In a small flying toy the battery is held to the circuit board's underside while the body is still open, and must not rattle once it is closed. This part joins the two.

What it has to do:
- Hold a 4.2 g pouch battery, whose face is 17 by 20 mm, to the board's underside.
- Fill the 2.55 mm between the board and the film on the battery, in the closed body.
- Give way when the pouch swells with age.
- Leave at least 4 mm free all round, inside the battery's outline, for driver chips on the board.
- Go on by hand without waiting time, 200,000 times a year.

A rigid spacer would press on a swelling pouch, so this is foam. Adhesive on both faces holds the battery at once, with no glue to cure.

It is 3 mm of foam with 0.25 mm of tape on each face, 3.5 mm in all, and is squeezed to 2.55 mm. The tapes hardly yield, so the foam gives the whole 0.95 mm, or 32% of its thickness. That preload keeps the battery still, and the foam can give further as the pouch grows.

In plan it is 8 by 11 mm. Centred on the 17 by 20 mm face, it leaves 4.5 mm on every side for the chips. It is cut on a steel-rule die, with corners of 1 mm radius.

The part in build123d (millimetres):

```python
"""Cell pad."""

from build123d import *

PAD_W, PAD_L, PAD_T = 8, 11, 3.5  # 3 mm foam and two tapes of 0.25; the foam is squeezed 32%, and yields as the pouch swells
FOAM_CORNER_R = 1

with BuildPart() as pad:
    with BuildSketch():
        RectangleRounded(PAD_W, PAD_L, FOAM_CORNER_R)
    extrude(amount=PAD_T)

result = pad.part
```
